The turning column of a robot arm is stopped by a swinging dog that strikes a post. The pin carries this dog and lets it swing 44° to each side.

- Column: a Ø45 bore, 50 mm deep from the mounting face, with an M12 thread in its floor on the same axis.
- Dog: 40 mm thick, 70 mm wide, Ø45.2 bore, lying against the mounting face. It must swing freely under its own weight and not come off.
- Crash load: up to 135 kN sideways. Take all of it on the pin, at the middle of the dog's thickness.
- The pin must come out from the front, so that a damaged dog can be changed.
- Factory air with coolant splashes.
- Yearly need: 300.

The load acts about 21 mm in front of the bore, so the pin bends by 135 kN × 0.021 m = 2.8 kNm. On a Ø45 section with a 13.5 mm hole that is about 320 MPa. Mild steel would yield there, so the pin is 42CrMo4, turned, hardened and tempered, then ground.

The shank is 44.96 mm across: a close slide in the column, and 0.24 mm loose in the dog. It runs 41.4 mm past the face, which leaves the 40 mm dog 1.4 mm of end play, so tightening the screw cannot clamp it. A Ø64 head overlaps the dog's bore by 9.4 mm all round and keeps it on.

One M12 screw through the middle pulls the pin against the floor of its bore. Its head lies sunk in a 12 mm deep counterbore. Blackening gives light protection against rust.

The part in build123d (millimetres):

```python
"""Dog pin, drawn upright: z = 0 is the column's mounting face, and the head is at the top.

The tables also serve the robot's other turned parts; only the row "Dog pin" shapes this one.
"""

import math
from typing import NamedTuple
from build123d import *

LEAD_IN = 0.6
PLAY, PILOT_PLAY, PRESS, LIGHT_PRESS = 0.04, 0.1, 0.02, 0.012
PITCH = {3: 0.5, 4: 0.7, 5: 0.8, 6: 1, 8: 1.25, 10: 1.5, 12: 1.75, 16: 2, 20: 2.5, 24: 3}
TAP_DRILL = {3: 2.5, 4: 3.3, 5: 4.2, 6: 5, 8: 6.8, 10: 8.5, 12: 10.2, 16: 14, 24: 21}
CLEARANCE = {3: 3.4, 4: 4.5, 5: 5.5, 6: 6.6, 8: 9, 10: 11, 12: 13.5, 16: 17.5, 20: 24}
SPOT_FACE = {5: 10, 6: 16, 8: 15, 10: 18, 12: 20, 16: 26, 20: 42}
BEARINGS = {"32016": (80, 125, 29), "32010": (50, 80, 20), "N216": (80, 140, 26), "6012": (60, 95, 18), "NCF2916": (80, 110, 19),
            "6906": (30, 47, 9), "6903": (17, 30, 7), "6703": (17, 23, 4)}  # a ball bearing is pressed on one ring only, and has C3 clearance
CUP_GAP = 8
CONE_BACK = CUP_GAP / 2 + BEARINGS["32010"][2]
SEALS = {"Large seal": (80, 100, 10), "Pivot seal": (75, 100, 10), "Small seal": (60, 80, 8), "Hub seal": (55, 80, 8), "Tube seal": (42, 62, 8),
         "Yoke seal": (80, 100, 7)}
STUB_PILOT = 14
WELL_FLOOR = 149
PINION_BEARING_Z = 342
FORK_OUT = 59
DOG_THICK = 40
DOG_PIN = 45
DOG_PIN_DEEP = 50
DOG_PLAY = 1.4
CUP_D = 36
CUP_LONG = 55
LEDGE_X, LEDGE_BORE = 820, 170
HEAD_HALF = 56
RING_IN = 59
GEAR_FLOOR = 88
GEAR_FACE = 116
SUPPORT_Y = 67
TOOL_FLANGE_THICK = 34
ROUNDS = {
    "Cable pipe": (130, [(80 - PLAY, 149), (120, 157), (80, 364), (80, 372, 75.5)], [(70, 372)]),
    "Stub shaft": (-STUB_PILOT, [(70.5, -8, 75 + PRESS), (75 + PRESS, 22), (80 + PRESS, 55.5), (92, 63)], []),
    "Link pin": (-50, [(46 - PLAY, 0.5 - CONE_BACK), (50 + PRESS, CONE_BACK), (60 - PLAY, FORK_OUT), (100, FORK_OUT + 8)], []),
    "Pin keeper": (-FORK_OUT - 8, [(100, -FORK_OUT - 2), (60 - PLAY, -CONE_BACK)], [(13.5, -53), (46, -CONE_BACK)]),
    "Link shim": (-CUP_GAP / 2, [(57, CUP_GAP / 2)], [(50.2, CUP_GAP / 2)]),  # faced to suit
    "Linkage stop": (0, [(CUP_D, CUP_LONG)], [(13.5, 15), (20, CUP_LONG)]),
    "Dog pin": (-DOG_PIN_DEEP, [(DOG_PIN - PLAY, DOG_THICK + DOG_PLAY), (64, DOG_THICK + 12)], [(13.5, DOG_THICK), (20, DOG_THICK + 12)]),
    "Neck spacer": (-287, [(94, -90)], [(86, -90)]),  # faced to suit
    "Seal plate": (LEDGE_X - 6, [(LEDGE_BORE - PILOT_PLAY, LEDGE_X), (212, LEDGE_X + 8)], [(46, LEDGE_X - 2), (SEALS["Tube seal"][1], LEDGE_X + 8)]),
    "Mitre cartridge": (35, [(58 - PLAY, HEAD_HALF), (77.5, RING_IN, 80 - PLAY), (80 - PLAY, SUPPORT_Y - 1), (80 - PLAY, SUPPORT_Y, 80 + LIGHT_PRESS),
                             (80 + LIGHT_PRESS, GEAR_FLOOR - 2), (85, GEAR_FLOOR)],
                        [(47, 44), (40, GEAR_FLOOR - 10), (26, GEAR_FLOOR - 7), (30, GEAR_FLOOR)]),
    # ISO 9409-1-200-6-M12
    "Tool flange": (-34, [(176, -26), (176, -13, 250), (250, 0)], [(60, -29), (30, -8), (125, 0)]),
    "J1 pinion": (300, [(80, 326), (68, PINION_BEARING_Z), (60 + PRESS, 361), (58, 499)], [(48, 424), (35, 499)]),
    "Centre gear": (301, [(270, 325)], [(150, 305), (96, 325)]),
    "J4 pinion": (-194, [(44, -129), (68, -113)], [(24, -158), (34, -113)]),
    "J5 pinion": (-194, [(44, -148), (68, -132)], [(24, -158), (34, -132)]),
    "J6 pinion": (-194, [(44, -174), (68, -158)], [(24, -158)]),
    "J4 gear": (-128, [(132, -114), (68, -108), (60 + PRESS, -89), (55, -78), (55, -72, 51)], [(47, -119), (42, -72)]),
    "J5 gear": (-156, [(44, -147), (132, -133), (38, -128)], [(30, -149), (27.5, -130), (31, -128)]),
    "J6 gear": (-176, [(26, -173), (84, -159), (26, -156)], [(17, -156)]),
    "Wrist spur": (GEAR_FLOOR, [(26, GEAR_FLOOR + 8), (80, GEAR_FACE - 4), (26, GEAR_FACE - 2)], [(17, GEAR_FACE - 2)]),
}
X, Y, Z = Vector(1, 0, 0), Vector(0, 1, 0), Vector(0, 0, 1)
CUT = Mode.SUBTRACT


def on(out, x=0, y=0, z=0):
    """The plane through a point that looks along out."""
    return Plane((x, y, z), x_dir=Y if out.X else X, z_dir=out)


def spot(plane, u, v):
    """A point of the plane; u and v run along the piece's other two axes, whichever way the plane looks."""
    return plane.origin + plane.x_dir * u + (Y if plane.z_dir.Z else Z) * v


def at(plane, u, v):
    return Plane(spot(plane, u, v), x_dir=plane.x_dir, z_dir=plane.z_dir)


def polar(r, angle, centre=(0, 0)):
    return centre[0] + r * math.cos(math.radians(angle)), centre[1] + r * math.sin(math.radians(angle))


def circle_of(r, count, first=0):
    return [polar(r, first + 360 * k / count) for k in range(count)]


def outline(corners, plane=Plane.XY):
    """The face inside the corners, each rounded by its radius."""
    points, runs = [spot(plane, *c[:2]) for c in corners], []
    for k, corner in enumerate(corners):
        here, radius = points[k], corner[2] if len(corner) > 2 else 0
        back, ahead = (points[k - 1] - here).normalized(), (points[(k + 1) % len(points)] - here).normalized()
        half = math.radians(back.get_angle(ahead)) / 2
        leg, sag = radius / math.tan(half), radius / math.sin(half) - radius
        runs.append([here + back * leg, here + (back + ahead).normalized() * sag, here + ahead * leg] if radius else [here])
    edges = []
    for run, following in zip(runs, runs[1:] + runs[:1]):
        if len(run) > 1:
            edges.append(Edge.make_three_point_arc(*run))
        edges.append(Edge.make_line(run[-1], following[0]))
    return Face(Wire(edges))


def turned(profile, plane=Plane.XY, arc=360, start=0):
    """A profile of (radius, height), revolved about the plane's normal."""
    return Solid.revolve(outline(profile, on(-Y)), arc, Axis.Z).moved(plane.location * Rot(0, 0, start))


def stepped(start, steps):
    """Steps as a line of (radius, height)."""
    line = []
    for d, end, *cone in steps:
        line += [p for p in ((d / 2, start), ((cone or [d])[0] / 2, end)) if p not in line]
        start = end
    return line


def round_profile(start, outside, inside):
    """The outside and the bore of a turned piece, both rising, with a lead-in on every outer corner."""
    outer, inner = stepped(start, outside), stepped(start, inside or [(0, outside[-1][1])])
    loop, lines = [Vector(*p) for p in outer + inner[::-1]], ([], [])
    for k, here in enumerate(loop):
        came, goes = (here - loop[k - 1]).normalized(), (loop[(k + 1) % len(loop)] - here).normalized()
        broken = here.X > 0 and came.cross(goes).Z > 0.99
        lines[k >= len(outer)].extend((p.X, p.Y) for p in ([here - came * LEAD_IN, here + goes * LEAD_IN] if broken else [here]))
    return lines[0], lines[1][::-1]


class Holes(NamedTuple):
    """Like holes that go into a plane; deep is to the end of the full diameter."""
    plane: Plane
    spots: list
    d: float
    deep: float
    tap: int = 0
    thread: float = 0
    kind: str = "drilled"  # or "flat", "reamed"

    def solids(self):
        r, mouth = self.d / 2, (self.tap or self.d) / 2
        step = [(mouth, -self.thread), (r, -self.thread)] if self.tap else []
        one = turned([(0, 1), (mouth, 1), *step, (r, -self.deep), (0, -self.deep - (0 if self.kind == "flat" else 0.6 * r))])
        return [one.moved(at(self.plane, *s).location) for s in self.spots]

    def threads(self):
        mouths = [spot(self.plane, *s) for s in self.spots if self.tap]
        return [thread(False, self.tap, PITCH[self.tap], p, p - self.plane.z_dir * self.thread) for p in mouths]


def thread(male, d, pitch, start, end):
    return {"male": male, "d": d, "pitch": pitch, "from": list(start), "to": list(end)}


def tapped(plane, spots, size, deep):
    return Holes(plane, spots, TAP_DRILL[size], deep + 2 * PITCH[size], size, deep)


class Bolts(NamedTuple):
    """A pattern of cap screws. A joint is the plane where the two pieces meet, looking toward the heads."""
    size: int
    length: int
    grip: float
    spots: list

    def clear(self, joint, sunk=0):
        """Clearance holes, under counterbores if the heads are sunk."""
        seats = [Holes(joint.offset(self.grip + sunk), self.spots, SPOT_FACE[self.size], sunk, kind="flat")] if sunk else []
        return [*seats, Holes(joint.offset(self.grip), self.spots, CLEARANCE[self.size], self.grip + 0.5)]

    def tapped(self, joint, through=0):
        return tapped(joint, self.spots, self.size, (through or self.length - self.grip) + 2 * PITCH[self.size])


class Dowel(NamedTuple):
    """The diamond pin that clocks a piloted joint; half of it stands in each piece."""
    d: int
    length: int
    spot: tuple

    def hole(self, face, through=0):
        return Holes(face, [self.spot], self.d, through or self.length / 2 + 3, kind="reamed")


def machine(features):
    """Cuts the features from the part that is being built."""
    add([solid for feature in features for solid in feature.solids()], mode=CUT, clean=False)


PIPE_SCREWS = Bolts(6, 16, 8, circle_of(51, 4, 45))
CENTRE_GEAR_SCREWS = Bolts(8, 30, 20, circle_of(62, 6))
STUB_SCREWS = Bolts(12, 100, 63 + STUB_PILOT, circle_of(26, 6))
PIN_SCREWS = Bolts(8, 20, 8, circle_of(41, 4, 45))
KEEPER_SCREW = Bolts(12, 35, 17, [(0, 0)])
SEAL_PLATE_SCREWS = Bolts(6, 16, 8, circle_of(96, 6))
CARTRIDGE_SCREWS = Bolts(6, 45, GEAR_FLOOR - HEAD_HALF, circle_of(34.5, 12, 15))
TOOL_FLANGE_BOLTS = Bolts(10, 30, 15, circle_of(48, 12, 15))
DOWELS = {  # one in each face of each reducer
    ("J1", "case"): Dowel(10, 36, (218, 0)), ("J1", "carrier"): Dowel(10, 36, polar(170, 5)),
    ("Shoulder", "case"): Dowel(10, 36, (-180, 0)), ("Shoulder", "carrier"): Dowel(10, 36, polar(133, 45)),
    ("J4", "case"): Dowel(8, 20, (134, 0)), ("J4", "carrier"): Dowel(8, 20, (96, 0)),
    ("J5", "case"): Dowel(8, 20, polar(110, 10)), ("J5", "carrier"): Dowel(8, 20, (61, 0)),
    ("J6", "case"): Dowel(8, 20, (-94, 0)), ("J6", "carrier"): Dowel(8, 20, (56, 0)),
}


def grease_port(plane, spots, deep):
    """M10 ports into a grease room."""
    return Holes(plane, spots, TAP_DRILL[10], deep, 10, 13)


TOOL_FLANGE_BACK = on(Z, z=-TOOL_FLANGE_THICK)
STUB_PORT = grease_port(on(-Z, z=-STUB_PILOT), [(0, 0)], STUB_SCREWS.grip + 1)
ROUND_HOLES = {
    "Cable pipe": PIPE_SCREWS.clear(on(Z, z=WELL_FLOOR)),
    "Stub shaft": [*STUB_SCREWS.clear(on(Z, z=-STUB_PILOT)), STUB_PORT],
    "Seal plate": SEAL_PLATE_SCREWS.clear(on(Z, z=LEDGE_X)),
    "Link pin": [*PIN_SCREWS.clear(on(Z, z=FORK_OUT)), KEEPER_SCREW.tapped(on(-Z, z=-50))],
    "Mitre cartridge": CARTRIDGE_SCREWS.clear(on(Z, z=HEAD_HALF)),
    "Centre gear": CENTRE_GEAR_SCREWS.clear(on(Z, z=305)),
    # ISO 9409-1-200-6-M12 with its dowel hole, and the threads of ISO 9409-1-160-11-M10
    "Tool flange": [*TOOL_FLANGE_BOLTS.clear(TOOL_FLANGE_BACK, 11), Holes(on(Z), circle_of(100, 6, 30), TAP_DRILL[12], 27.5, 12, 27),
                    Holes(on(Z), [(100, 0)], 12, 27, kind="reamed"), tapped(on(Z), circle_of(80, 12)[1:], 10, 18),
                    DOWELS["J6", "carrier"].hole(on(Z, z=-8), TOOL_FLANGE_THICK - 7)],
}
name = "Dog pin"

with BuildPart() as part:
    outer, inner = round_profile(*ROUNDS[name])
    with BuildSketch(Plane.XZ):
        Polygon(*outer, *inner[::-1], align=None)
    revolve(axis=Axis.Z)
    if name in ROUND_HOLES:
        machine(ROUND_HOLES[name])

result = part.part
```
